Eight rollers guide a lift trolley in a pair of painted steel channels. Four of them run between a channel's flanges, which are 44 mm apart inside and 29 mm deep. The other four run on the channel's back, with their axis 22.1 mm from it. One roller must serve both places.

Each turns on a shoulder screw with a 12 mm shoulder, 16 mm long, and an 18 mm head. The worst load is about 400 N on one roller, at a trolley speed of 90 mm/s. The trolley should run quietly, without grease, in warehouse dust. A fitter should be able to replace a roller by undoing its screw. With 300 machines a year we need 2,400, and there is no budget for a mould.

Acetal runs dry on steel and is quiet, so the roller can be its own bearing. I turn it from bar, since a mould is ruled out.

The diameter is 43.2 mm. Between the flanges that leaves 0.8 mm in all, so the roller touches one flange at a time and rolls instead of rubbing. On the channel's back it leaves 0.5 mm. The width of 15.6 mm gives 0.4 mm of end play on the 16 mm shoulder. The bore is 12.1 mm.

With 14.6 mm of bore bearing, the pressure is 400 / (12 x 14.6) = 2.3 MPa. The bore slides at only 25 mm/s, which is mild for acetal. Chamfers of 1 mm outside take off the sharp edges, and small ones in the bore help the screw in.

CAD program (FreeCAD, mm):

```python
"""Guide roller."""

import FreeCAD as App
import Part
from FreeCAD import Vector

GUIDE_D = 43.2
GUIDE_W = 15.6


def half_section(points):
    """The (radius, z) outline of a round piece, to revolve about z."""
    corners = [Vector(x, 0, z) for x, z in points]
    return Part.Face(Part.makePolygon(corners + corners[:1]))


r = GUIDE_D / 2
section = half_section([(6.55, 0), (r - 1, 0), (r, 1), (r, GUIDE_W - 1), (r - 1, GUIDE_W), (6.55, GUIDE_W), (6.05, GUIDE_W - 0.5), (6.05, 0.5)])
roller = section.revolve(Vector(0, 0, 0), Vector(0, 0, 1), 360)

result = roller
Part.show(result)
```
